We need the body that joins a ceramic cutting plate to a wafer polisher's conditioner head; 4,000 a year. The datum is the head's face plate: flat, 80 mm h7, edge broken 0.2 mm, 2 mm proud.

Two 4 mm pins stand 2.5 mm out, opposite each other on a 48 mm circle. Three M3 screws, equally spaced on 66 mm, one square to the pin line, enter 3.4 to 4.2 mm. Some heads use a ring magnet instead. Discs go on either way round.

The plate is 99.4 mm across, with its flat back 8 mm from the datum. Elastic adhesive lies 0.5 mm thick behind it outside 45 mm diameter, and at least 0.3 mm round its edge.

Outside diameter is 101.6 mm. Keep below 9 mm from the datum and 400 g: the plate and adhesive add nearly 50 g, and the whole disc may weigh 450 g. It carries 40 N, 24 N sideways, 0.9 N m and splashes of slurry, pH 2 to 11 with peroxide.

The magnet heads call for a magnetic steel and the slurry for a stainless one, so I use 430, turned from bar and passivated.

An 80 mm H8 recess, 1.5 mm deep, centres the part, with its floor relieved at the corner. The pin holes are 4.5 mm with 6 mm countersinks: they drive without fighting the recess. Six M3 threads let three screws fit after a half turn.

All holes are blind, to keep slurry from the adhesive. The thread cores go 6.7 mm deep and leave 0.8 mm of steel under the pocket, so they need flat bottoms.

The pocket is 100 mm across, which leaves the 0.3 mm seam. A 30 mm land, 0.5 mm high, stops the plate at its height.

Behind a 1.5 mm lip the back draws in at 30° to an 86 mm rim. That brings the mass to about 390 g; a straight side would add 115 g, over the limit.

The part in build123d (millimetres):

```python
"""Carrier, pocket up: z = 0 is its rear rim, and the head's face plate (the datum) meets it at z = 1.5.

The tip plane is the cutting face of the ceramic plate.
"""

import math
from build123d import *

DISC_D = 101.6
HEIGHT = 11.5  # rear rim to tip plane; from its seat the disc is 10 thick
PLATE_T = 2  # back to tip plane
BOND_T = 0.5  # thick and elastic, so that the steel's growth to 60 C bows the tip plane by under 1 um
LAND_D, LAND_FOOT_D = 30, 45  # the plate rests on this land, which sets the bond line
POCKET_D, POCKET_H = 100, 1.2  # its wall centres the plate within the width of the elastic seam
GUTTER = 0.3  # leads the plate in, and takes the spare resin
CORNER_R = 0.4
LIP_H = 1.5  # deep enough for a sound wall round the pocket
BACK_ANGLE = 30  # the back draws in behind the lip
RIM_D = 86
RECESS_D, RECESS_H = 80, 1.5  # H8; centres and seats on the flat face plate of the polisher's head
RELIEF_W, RELIEF_H = 4.5, 0.3  # keeps the recess's corner off the edge of the face plate
PINS, PIN_CIRCLE = 2, 48
PIN_HOLE_D, PIN_DEPTH = 4.5, 3  # for the head's ISO 2338 pins of 4 mm, 2.5 proud, which drive but don't centre
PIN_MOUTH_D = 6  # finds the pins from 1 mm aside
THREADS, SCREW_CIRCLE, SCREW_START = 6, 66, 90  # three meet the head's screws, either way round on the pins
THREAD_D, THREAD_PITCH = 3, 0.5  # ISO metric M3, for the head's screws, which enter 3.4 to 4.2
THREAD_DEPTH, CORE_DEPTH = 5.9, 6.7  # full thread to 4.4; blind, to keep slurry from the bond
LEAD_IN, CHAMFER = 0.5, 0.3
LIP_BREAK = 0.1
PLATE_Z = HEIGHT - PLATE_T
POCKET_Z = PLATE_Z - BOND_T
LIP_Z = POCKET_Z + POCKET_H
RIM_H = LIP_Z - LIP_H - (DISC_D - RIM_D) / 2 * math.tan(math.radians(BACK_ANGLE))
CORE_D = THREAD_D - THREAD_PITCH
THREAD_MOUTH_D = THREAD_D + CHAMFER
PIN_PLACES = PolarLocations(PIN_CIRCLE / 2, PINS).locations
SCREW_PLACES = PolarLocations(SCREW_CIRCLE / 2, THREADS, SCREW_START).locations
POCKET_CORNER = (POCKET_D / 2, 0)
POCKET = [(LAND_D / 2, BOND_T), (LAND_FOOT_D / 2, 0), POCKET_CORNER, (POCKET_D / 2, POCKET_H - GUTTER),
          (POCKET_D / 2 + GUTTER, POCKET_H)]
RECESS_CORNER = (RECESS_D / 2, RECESS_H + RELIEF_H)
RECESS = [(RECESS_D / 2 - RELIEF_W, RECESS_H), RECESS_CORNER, (RECESS_D / 2, LEAD_IN), (RECESS_D / 2 + LEAD_IN, 0)]

with BuildPart() as carrier:
    with BuildSketch(Plane.XZ) as section:
        Polygon((0, RECESS_H), *RECESS, (RIM_D / 2, 0), (RIM_D / 2, RIM_H), (DISC_D / 2, LIP_Z - LIP_H),
                (DISC_D / 2, LIP_Z), *[(r, POCKET_Z + z) for r, z in reversed(POCKET)], (0, PLATE_Z), align=None)
        for corner in (RECESS_CORNER, (POCKET_D / 2, POCKET_Z)):
            fillet(section.vertices().sort_by_distance(corner)[0], CORNER_R)
        for corner, size in (((RIM_D / 2, 0), CHAMFER), ((DISC_D / 2, LIP_Z), LIP_BREAK)):
            chamfer(section.vertices().sort_by_distance(corner)[0], size)
    revolve(axis=Axis.Z)
    # Blind holes in the floor of the recess
    floor = Location((0, 0, RECESS_H), (180, 0, 0))
    with Locations(*PIN_PLACES), Locations(floor):
        CounterSinkHole(PIN_HOLE_D / 2, PIN_MOUTH_D / 2, PIN_DEPTH, 90)
    with Locations(*SCREW_PLACES), Locations(floor):
        CounterSinkHole(THREAD_D / 2, THREAD_MOUTH_D / 2, THREAD_DEPTH, 90)
        Hole(CORE_D / 2, CORE_DEPTH)

result = carrier.part
```
